In our track wheels, two sealed ball bearings of 20 x 47 x 14 mm sit on a fixed 20 mm axle. Their outer rings rest against hub shoulders that are 12 mm apart. A nut on the axle clamps the inner rings with up to 20 kN, and that force must not pass through the balls.

The part sits between the inner rings. The rings' side faces end at a diameter of 28.6 mm, and just outside them begin the seals, which turn with the wheel. In two places on each vehicle the same part also fills 12 mm between a bearing and the washer under its nut. A vehicle takes eight, so 1,600 a year.

Length is what matters here. At 12 mm the ring equals the distance between the hub's shoulders, so the nut clamps inner rings and spacer into one solid stack and leaves the balls free. That holds only while the spacer is no shorter than that distance. Medium general tolerances would let it be 0.2 mm short, and the nut would then draw the inner rings together and press on the balls. Before it is made, the spacer's length must be limited to 12.01 to 12.05 mm, and the distance between the hub's shoulders to 11.95 to 12.00 mm; the clamp shortens the spacer by only 0.004 mm. The parted end is faced to length for that reason.

The outside is 28 mm, just inside the bearing's inner ring, so the spacer supports nearly the whole face and never touches a turning seal. The bore is 20.5 mm and slides over the axle.

With 0.3 mm chamfers the end faces run from 21.1 to 27.4 mm, an area of 240 mm². A clamp of 20 kN gives 83 MPa, which S355 bar takes with ease. A plain ring like this is quickly turned and parted off, and one size serves both positions.

The model, in FreeCAD:

```python
"""Bearing spacer."""

import FreeCAD as App
import Part
from FreeCAD import Vector

WHEEL_BEARING = (20, 47, 14)  # 6204, sealed on both sides
HUB_W = 40
SPACER_D, SPACER_L = 28, HUB_W - 2 * WHEEL_BEARING[2]
AXLE_D = WHEEL_BEARING[0]

piece = Part.makeCylinder(SPACER_D / 2, SPACER_L)
piece = piece.cut(Part.makeCylinder((AXLE_D + 0.5) / 2, SPACER_L))
rims = [e for e in piece.Edges if isinstance(e.Curve, Part.Circle)]
piece = piece.makeChamfer(0.3, rims)

result = piece
Part.show(result)
```
